A flat frame round a processor socket gives the cold plate's nuts a hard stop, and gives wire hooks something to hold while those nuts are started.

Datum: the socket's centre, x lengthwise.

- Socket body: 82 x 62 mm. Memory sockets begin at y = ±41.6 mm.
- M4 studs come up at (±51.2, ±29). Nut sleeves, 7 mm outside and 4.4 mm inside, are tightened onto the frame.
- M3 screws hold it to the board at (±51.2, ±15), over a plastic insulator.
- Hooks: 1.2 mm wire, legs 7.7 mm to either side of each stud in y. They drop in with the leg at x = ±47.2 and a foot reaching out to ±51.4, then slide 2 mm outward.
- While nuts are tightened one by one, hooks at one end pull up with about 40 N.
- No loose metal may reach the socket's contacts.
- 20,000 a year.

The sleeves bear on small rings with only plastic underneath, so the frame must be metal to spread their load. I choose stainless 304, 1.5 mm thick: it has no zinc coating for the nuts to scrape off beside the contacts.

The window is 84 x 64 mm, 1 mm clear of the socket all round. The outline is 118 x 81.5 mm, which leaves 0.85 mm to the memory sockets. Studs pass through 4.2 mm holes, screws through 3.4 mm ones.

Eight slots of 5.6 x 1.8 mm take the hooks. Each runs from 46.2 to 51.8 mm in x, so a foot ending at 51.4 drops through; slid outward it ends at 53.4 and catches 1.6 mm of the underside.

Everything is flat, so one die pierces and blanks it, and tumbling removes the burrs. The narrowest web, outside the outer slots, is 3.15 mm, twice the thickness.

The part in CadQuery (millimetres):

```python
"""Bolster. The frame round a socket; the insulator under it, a separate part, leaves room for the wires' feet"""

import cadquery as cq

M3_HOLE = 3.4
PLATE_L = 118
NUTS = [(sx * 51.2, sy * 29) for sx in (-1, 1) for sy in (-1, 1)]
BOLSTER_SCREWS = [(sx * 51.2, sy * 15) for sx in (-1, 1) for sy in (-1, 1)]
BOLSTER_W = 81.5
BOLSTER_T = 1.5
WIRE_D = 1.2
WIRE_LEG = (-2, 7.7)
WIRE_FOOT = 4.2
WIRE_SLIDE = 2
WIRE_SLOT, WIRE_SLOT_X = WIRE_FOOT + WIRE_D + 0.2, WIRE_LEG[0] - WIRE_SLIDE + (WIRE_FOOT - 0.6) / 2
WIRE_SLOTS = [(x + WIRE_SLOT_X * x / abs(x), y + s * WIRE_LEG[1]) for x, y in NUTS for s in (-1, 1)]


def windows(l, w, points, thickness, r):
    return cq.Workplane("XY").pushPoints(points).rect(l, w).extrude(thickness).edges("|Z").fillet(r)


thickness = BOLSTER_T
slot = (WIRE_SLOT, 1.8)

plate = (
    cq.Workplane("XY")
    .rect(PLATE_L, BOLSTER_W)
    .extrude(thickness)
    .edges("|Z")
    .fillet(3)
    .cut(windows(84, 64, [(0, 0)], thickness, 2))
    .faces(">Z")
    .workplane(origin=(0, 0, 0))
    .pushPoints(NUTS)
    .hole(4.2)
    .pushPoints(BOLSTER_SCREWS)
    .hole(M3_HOLE)
    .cut(windows(*slot, WIRE_SLOTS, thickness, 0.4))
)

result = plate
```
